Leg for one short end of a robot stand, two per stand and 600 a year.

Heights are from the floor. The leg stands on a foot plate 230 mm square whose top is at 20 mm, and carries the deck frame at 1,155 mm. There it meets two beams: a side beam from 60 mm outside the leg's axis to 20 mm inside it, and a cross beam, 80 mm wide, that begins where the side beam ends and runs inwards. Rails of 50 mm square section meet it at 575 mm on two faces, with diagonals below them.

The worst downward load is 25 kN. If the robot runs into its turning stop, about 10 kN pushes the top sideways in either direction, over the free 555 mm above the rails. Keep inside the foot plate.

Sideways load decides this leg, not weight. Held by the frame above and the rails below, it bends with 10 x 0.555 / 2 = 2.8 kN m.

S235 hollow section 60 x 120 mm with an 8 mm wall has about 43,000 mm³ the weak way, which gives 65 MPa, and less the strong way. The 25 kN adds about 10 MPa on 2,500 mm². At 1,135 mm long it is too stocky to buckle.

The 120 mm side lies across the stand. From the axis it reaches 60 mm each way, so the top supports the full width of the side beam and 40 mm of the cross beam, and both can be welded to it directly, without a cap plate.

Both ends are sawn square. The rail and diagonal along the stand meet a flat face. Those across it meet the 60 mm face, which is flat for only 28 mm between its 16 mm corner radii, so the sides of the 50 mm section stand off by up to 4.4 mm. The welder fills that groove before laying the fillet, and the leg needs no notches or holes.

The part in CadQuery (millimetres):

```python
"""Table leg, drawn about its middle, which is 587.5 mm above the floor."""

import cadquery as cq

SEAT_LEVEL = 1300  # of the robot on its table

TABLE_PLATE = 20
SEAT_PROUD = 5
TABLE_TOP = SEAT_LEVEL - SEAT_PROUD
BEAM_H = 120
LEG_WIDTHS = (60, 120)
LEG_DEPTH = 120
LEG_WALLS = (8, 10)
SOLE = 20

w, h, wall = LEG_WIDTHS[0], LEG_DEPTH, LEG_WALLS[0]
length = TABLE_TOP - TABLE_PLATE - BEAM_H - SOLE

bore = cq.Workplane("XY").box(w - 2 * wall, h - 2 * wall, length).edges("|Z").fillet(wall)
piece = cq.Workplane("XY").box(w, h, length).edges("|Z").fillet(2 * wall).cut(bore)

result = piece
```
